At the top of an X-ray table's lift, a 12 mm head plate ties two posts together and steadies the lifting screw between them. This part closes each post and gives the head plate its threads.

Requirements, from the centre of the post:
- The post is a steel box tube, 120 mm across and 100 mm deep, with 8 mm walls and 12 mm outer corners. The part closes its end for good.
- Four M8 screws, 25 mm long, come down through the head plate at 16 and 38 mm toward the lifting screw, and 25 mm to either side of the centre.
- The head plate lies flat on the part.
- The same piece must fit the left and the right post.
- 300 are needed a year.

The part is a flat plate with four threads, so it is cut by laser from 10 mm S235, then drilled and tapped. S235 welds readily to the post, and the two are coated together.

It measures 114 × 94 mm, 3 mm smaller than the post on every side. That step gives the weld a corner to lie in, so the bead stays off the face where the head plate rests. The corners are rounded to 9 mm, which keeps the step even all round.

The plate is 10 mm thick, so each M8 thread is longer than its diameter. The screws reach 25 − 12 = 13 mm below the head plate. Their tips come out 3 mm underneath, inside the hollow post, where nothing is in the way.

All four holes lie on the side toward the lifting screw. They are symmetrical about the other axis, so the piece turned by half a turn fits the opposite post.

CAD program (CadQuery, mm):

```python
"""Mast cap."""

import cadquery as cq


def grid(us, vs):
    return [(u, v) for u in us for v in vs]


def both(size, centre=0):
    return (centre - size, centre + size)


MAST_SECTION = (120, 100, 8, 12)
MAST_CAP_T = 10
MAST_CAP_HOLES = grid((-38, -16), both(25))  # toward the screw


result = (
    cq.Workplane("XY")
    .rect(MAST_SECTION[0] - 6, MAST_SECTION[1] - 6)
    .extrude(MAST_CAP_T)
    .edges("|Z")
    .fillet(MAST_SECTION[3] - 3)
    .cut(cq.Workplane("XY").pushPoints(MAST_CAP_HOLES).circle(8 / 2).extrude(MAST_CAP_T))
)
```
